In a friction torque limiter, a chain sprocket is clamped between two linings and slips round a steel hub when the conveyor jams. This part keeps the sprocket centred and stops steel rubbing on steel.

- Sprocket: bore 48 H7, 7.2 mm wide, ground on both faces. The linings press on these faces and must not touch this part.
- Hub seat: 41.85 mm across, longer than the sprocket is wide.
- Linings: bore 43 mm, so they reach over this part's ends. Each can wear by 0.75 mm before the pressure plate behind them meets the end of the hub seat.
- It stays in the sprocket, and slips on the hub with 0.05 to 0.15 mm of play.
- Chain pull while slipping: 2,250 N, at 3.9 rpm, for minutes at a time and seldom.
- No oil or grease, as it would reach the linings.
- 200 a year.

A dry, slow and rare slip under load suits tin bronze on steel, so the bush is CuSn12. It is turned and bored in one chucking from cast tube, which keeps bore and outside concentric, then parted off.

The outside is 48.06, a press fit in the 48 bore. Pressing closes the bore by about the same 0.06. Bored to 42, it ends near 41.94 and leaves 0.09 on the hub's 41.85.

The length is 5.5, and the bush is pressed in midway, so each end lies 0.85 below the sprocket's face. A lining wears where it rubs on the sprocket, but not over the bush. With a length of 7 the ends would lie only 0.1 below the face, and the lining would touch the bronze after 0.1 of its 0.75 of wear. At 0.85 it bears on steel only, new or worn, with 0.1 to spare. Small 0.3 chamfers lead the bush into the sprocket and onto the hub. They leave 4.9 of bearing length, and the pressure is 2,250 / (42 x 4.9) = 10.9 MPa, which tin bronze carries at this speed. At 3.9 rpm the surface moves at under 9 mm/s, so heat is no concern.

The part in CadQuery (millimetres):

```python
"""Slip bush. Narrower than its sprocket, so that linings bear on steel only, new or worn."""

import cadquery as cq

BREAK = 0.3
BUSH_PRESS = 0.06
SLIP_BORE = 42
SLIP_BUSH_D = 48
SLIP_BUSH_L = 5.5  # midway in the 7.2 wide sprocket, each end lies 0.85 deep: more than a lining's 0.75 of wear

result = (
    cq.Workplane("XY")
    .circle((SLIP_BUSH_D + BUSH_PRESS) / 2)
    .circle(SLIP_BORE / 2)
    .extrude(SLIP_BUSH_L)
    .edges("%CIRCLE")
    .chamfer(BREAK)
)
```
